Please design the negative electrode for one flat-wound roll of a sodium-ion cell. It takes up the sodium that the cathode gives off in charging, and no cathode coat may lie without anode opposite, or metal could plate out there.

Origin: the middle of the roll's lower edge, x along the roll, y through its thickness.
- Cathode: 0.185 mm thick, 42 coated turns, from 2 to 184 mm high, about 88 Ah. Its coat ends 15 mm before the end of its last straight.
- Separator: a 0.02 mm film on each face, from 0 to 186 mm, ending 5 mm before the end of that straight.
- Winding core of film: 0.46 mm from the mid-plane to its outside, with 137.5 mm straights.
- Connector: a flat underside at z 194.9, over x 14.5 to 74.5 and y -12.8 to 9.2, welded on with the roll laid open towards -y.

Peak current is 150 A. The finished roll may be 33 mm thick. We build 1,000,000 of these a year.

Sodium does not alloy with aluminium, so the anode can use the same cheap, light foil as a cathode, 15 µm thick. Each face carries 65 µm of hard carbon, sized to take up about 16% more charge than the cathode can give. That balance is an estimate until the grade has been tested.

The strip is 184 mm high: 1 mm beyond the cathode at each edge and 1 mm inside the separator. It has 43 turns to the cathode's 42 coated ones. The first laps itself round the core before any cathode is fed in, and the last lies outside all cathode coat. It ends 10 mm before the end of the straight, midway between cathode coat and separator.

Two tongues on each of the first 42 turns, 84 in all and 52 mm wide, make 65.5 mm² of foil: 2.3 A/mm² at 150 A. They are gathered over the roll's middle and lap the connector by 12 mm, in a loop with enough slack to open the roll.

The model, in build123d:

```python
"""Front anode."""

from functools import cache
from build123d import *

SHOULDER = 204.5
FILM = 0.1
PATCH_T = 0.3
WALL = 0.8
LID_T = 2
PLATE_T = 2.2
SEAL_GAP = 1.4
CONNECTOR_T = 1.5
TURNS, FLAT_L, CORE_R = 42, 137.5, 0.3
FOIL, CATHODE_COAT, ANODE_COAT, SEPARATOR_T = 0.015, 0.085, 0.065, 0.02  # 170 and 65 g/m2 a face, 95% active
CATHODE_T, ANODE_T = FOIL + 2 * CATHODE_COAT, FOIL + 2 * ANODE_COAT
ROLL_H, OVERHANG, LEAD = 186, 1, 5  # separator beyond anode, anode beyond cathode: at the edges, at the ends
LAYER_SET = CATHODE_T + ANODE_T + 2 * SEPARATOR_T
CORE_T, SLEEVE_T = 8 * SEPARATOR_T, 3 * SEPARATOR_T
ANODE_R = CORE_R + CORE_T
CATHODE_R = ANODE_R + ANODE_T + SEPARATOR_T
ROLL_T = 2 * (CATHODE_R + TURNS * LAYER_SET + FOIL + SLEEVE_T)
TAB_X, TAB_W, TAB_Y, TAB_LAP, TAB_RISE, TAB_R = 42.5, 52, 26, 12, 1.5, 0.5  # a roll laid open clears the lid
BUNDLE_T = 2 * TURNS * FOIL
SPACER_T = 1
CAN_Z = 2 * FILM
LID_TOP = SHOULDER - PATCH_T - FILM
LID_Z = LID_TOP - LID_T
PLATE_TOP = LID_Z - SEAL_GAP
CONNECTOR_Z = PLATE_TOP - PLATE_T - CONNECTOR_T
SPACER_Z = CAN_Z + WALL
BAG_Z = SPACER_Z + SPACER_T
ROLL_Z = BAG_Z + FILM


def spiral(radius, thick, turns, early=0):
    """Section of a strip wound flat from an inside radius: straights and half circles. Its last turn may end early."""
    end, flanks = FLAT_L / 2, []
    for first in (radius, radius + thick):
        edges = []
        for r in (first + turn * LAYER_SET for turn in range(turns)):
            edges += [CenterArc((end, LAYER_SET / 2), r - LAYER_SET / 2, -90, 180)] if edges else []
            edges += [Line((end, r), (-end, r)), CenterArc((-end, 0), r, 90, 180), Line((-end, -r), (end, -r))]
        edges[-1] = Line((-end, -r), (end - early, -r))
        flanks.append(edges)
    inner, outer = flanks
    return Face(Wire([*inner, Line(inner[-1] @ 1, outer[-1] @ 1), *outer[::-1], Line(outer[0] @ 0, inner[0] @ 0)]))


@cache
def anode_section(grow=0):
    """The anode and the core that it closes, grown on both faces. It has a turn inside and one outside all cathode coat."""
    strip = spiral(ANODE_R - grow, ANODE_T + 2 * grow, TURNS + 1, early=LEAD if grow else 2 * LEAD)
    with BuildSketch() as section:
        add(strip)
        SlotCenterToCenter(FLAT_L, 2 * (ANODE_R + ANODE_T + grow))  # the lead turn laps itself
    return section.sketch


def tab_bundle(radius, side):
    """Two foil tongues a turn, gathered over the roll's middle and led in a slack loop to the connector's underside."""
    top, knee, bend = CONNECTOR_Z - ROLL_Z, ROLL_H + TAB_RISE, TAB_R + BUNDLE_T / 2
    roots = [half * (radius + turn * LAYER_SET) for turn in range(TURNS) for half in (-1, 1)]
    lap, edge, spread = top - BUNDLE_T / 2, TAB_Y - ROLL_T / 2, max(roots) + FOIL / 2
    run, neck = lap - 2 * bend, lap - 3 * bend
    with BuildPart() as bundle:
        with BuildSketch(Plane.YZ if side > 0 else Plane.YZ.rotated((0, 0, 180))):
            with BuildLine():
                CenterArc((bend, neck), bend, 180, -90)
                Line((bend, run), (edge, run))
                CenterArc((edge, lap - bend), bend, -90, 180)
                Line((edge, lap), (edge - TAB_LAP, lap))
            trace(line_width=BUNDLE_T)
            # The fan of tongues is drawn solid
            Polygon((-spread, knee), (spread, knee), (spread, knee + FILM), (BUNDLE_T / 2, neck), (-BUNDLE_T / 2, neck),
                    (-spread, knee + FILM), align=None)
            with Locations([(y, knee) for y in roots]):
                Rectangle(FOIL, TAB_RISE + 3 * OVERHANG, align=(Align.CENTER, Align.MAX))
        extrude(amount=TAB_W / 2, both=True)
    return bundle.part


side = -1

# Hard carbon coats on aluminium foil, as one material
with BuildPart() as anode:
    with BuildSketch(Plane.XY.offset(OVERHANG)):
        add(anode_section())
        SlotCenterToCenter(FLAT_L, 2 * ANODE_R, mode=Mode.SUBTRACT)
    extrude(amount=ROLL_H - 2 * OVERHANG)
    with Locations((TAB_X, 0)):
        add(tab_bundle(ANODE_R + ANODE_T / 2, side))

result = anode.part
```
